- Drives the last four planets of a reducer, at 120 rpm and up to 83 N m. z = 0 is the front of its teeth.
- Planets: 36 teeth, module 1, 20°, on a 30 mm orbit, from z = 0.15 to 22.15. Backlash 0.06 mm, of which this gear's teeth give 0.035.
- Front thrust bush: 8 mm bore, 8 mm long, its face at z = −0.25. The gear must float 0.1 mm each way in it.
- Driving carrier: front face at z = 24.75. Its internal spline has 24 teeth, module 1, with a root circle of 24.94 mm, and must hold the gear tight.
- A second bush sits in the rear end: 12 mm body, 6 mm long, with its flange's underside at z = 32.45.
- Greased for life; flanks cannot be finished after hardening.
- Yearly number: 600.

A 30 mm orbit with 36-tooth planets leaves 24 teeth for the sun. The driving spline has the same count and module, so one hobbing pass cuts gear and spline together. Only the tips differ: 26 mm at the gear, 25 mm at the tail, where they press into the carrier by 0.06 mm. The shoulder between them stops against the carrier's face.

At the limit each mesh carries 83 / 0.012 / 4 = 1,730 N, so the teeth need a hard surface over a tough core: 16MnCr5, case-hardened. The flanks stay as hobbed; journal and spline tips are ground, with relief grooves at their shoulders.

The front journal is 7.8 mm, which gives the 0.1 mm of float in the bush, and the gear centres itself among its planets. The rear end has a 12 mm hole, 7 mm deep to the drill's point, for the second bush. That leaves 4.75 mm of wall under the tooth roots.

CAD program (CadQuery, mm):

```python
"""Output sun."""

import math
import cadquery as cq

LEAD = 0.5  # lead-in of seats and spigots
RELIEF_W, RELIEF_DEPTH = 1.5, 0.3  # grinding and thread relief at shoulders
DRILL_POINT = 140
BUSH_D = 12
BUSH_FLANGE_T = 2
MODULE, PRESSURE_ANGLE = 1, 20
SUN_TEETH = 24
THINNING = 0.035  # on the teeth of suns and ring; the planets' teeth take the rest of each stage's backlash
SUN_D = MODULE * (SUN_TEETH + 2)
SPLINE_D = 25
BOSS_L = 3.5
BUSH_SUNK = 1.8
BUSH_SEAT_L = 7
FLOAT = 0.25  # end play at each thrust bush; the three take up the tolerances of the whole stack
JOURNAL_D, JOURNAL_L = 7.8, 7  # lets sun and carrier float 0.1 each way, and centre themselves on the teeth
SECOND_FLOOR_AT, SECOND_SEAT = 79.2, 6
OUTPUT_FLOOR_AT = 44.5


def boss_at(floor_at, seat):
    """The front face of a floating carrier."""
    return floor_at - seat - BOSS_L


def sun_at(floor_at):
    """The front face of a sun's teeth."""
    return floor_at - BUSH_SUNK + BUSH_FLANGE_T + FLOAT


def point_length(drill, angle=DRILL_POINT):
    return drill / 2 / math.tan(math.radians(angle / 2))


def polar(radius, angle):
    return radius * math.cos(math.radians(angle)), radius * math.sin(math.radians(angle))


def hobbed(count, thinning):
    """A gear's teeth: their count and thickness, and the radii of root, flank's foot and crest."""
    radius, alpha = MODULE * count / 2, math.radians(PRESSURE_ANGLE)
    foot = math.hypot(radius * math.cos(alpha), radius * math.sin(alpha) - MODULE / math.sin(alpha))
    return count, math.pi * MODULE / 2 - thinning, radius - 1.25 * MODULE, foot, radius + MODULE


SUN = hobbed(SUN_TEETH, THINNING)


def tooth_points(teeth, k, steps=4):
    """Tooth k, anticlockwise: its rising flank, its crest, its falling flank, and the bottom of the gap after it."""
    count, thickness, low, foot, head = teeth
    alpha = math.radians(PRESSURE_ANGLE)
    base, middle = MODULE * count / 2 * math.cos(alpha), k * 360 / count

    def half_angle(radius):
        roll = math.acos(base / radius)
        return math.degrees(thickness / (MODULE * count) + math.tan(alpha) - alpha - math.tan(roll) + roll)

    radii = [foot + (head - foot) * i / steps for i in range(steps + 1)]
    rising = [polar(r, middle - half_angle(r)) for r in radii]
    falling = [polar(r, middle + half_angle(r)) for r in reversed(radii)]
    return rising, polar(head, middle), falling, polar(low, middle + 180 / count)


def tooth_outline(teeth, z=0):
    outline = cq.Workplane("XY", origin=(0, 0, z))
    for k in range(teeth[0]):
        rising, crest, falling, bottom = tooth_points(teeth, k)
        outline = (
            outline.spline(rising)
            .threePointArc(crest, falling[0])
            .spline(falling)
            .threePointArc(bottom, tooth_points(teeth, k + 1)[0][0])
        )
    return outline.close()


# A sun's length to the shoulder of its spline, and to its rear face
shoulder = boss_at(SECOND_FLOOR_AT, SECOND_SEAT) - sun_at(OUTPUT_FLOOR_AT)
end = SECOND_FLOOR_AT - BUSH_SUNK - sun_at(OUTPUT_FLOOR_AT)
journal_r, sun_r, spline_r, bush_r = JOURNAL_D / 2, SUN_D / 2, SPLINE_D / 2, BUSH_D / 2

# Half section, as (radius, z)
section = [
    # journal and its relief
    (0, -JOURNAL_L),
    (journal_r - LEAD, -JOURNAL_L),
    (journal_r, -JOURNAL_L + LEAD),
    (journal_r, -RELIEF_W),
    (journal_r - RELIEF_DEPTH, -RELIEF_W),
    (journal_r - RELIEF_DEPTH, 0),
    # teeth
    (sun_r - LEAD, 0),
    (sun_r, LEAD),
    (sun_r, shoulder),
    # spline and its relief
    (spline_r - RELIEF_DEPTH, shoulder),
    (spline_r - RELIEF_DEPTH, shoulder + RELIEF_W),
    (spline_r, shoulder + RELIEF_W),
    (spline_r, end - LEAD),
    (spline_r - LEAD, end),
    # seat of the thrust bush
    (bush_r + LEAD, end),
    (bush_r, end - LEAD),
    (bush_r, end - BUSH_SEAT_L),
    (0, end - BUSH_SEAT_L - point_length(BUSH_D)),
]

sun = (
    cq.Workplane("XZ")
    .polyline(section)
    .close()
    .revolve(360, (0, 0, 0), (0, 1, 0))
    .intersect(tooth_outline(SUN, -JOURNAL_L).extrude(JOURNAL_L + end))
)

result = sun
```
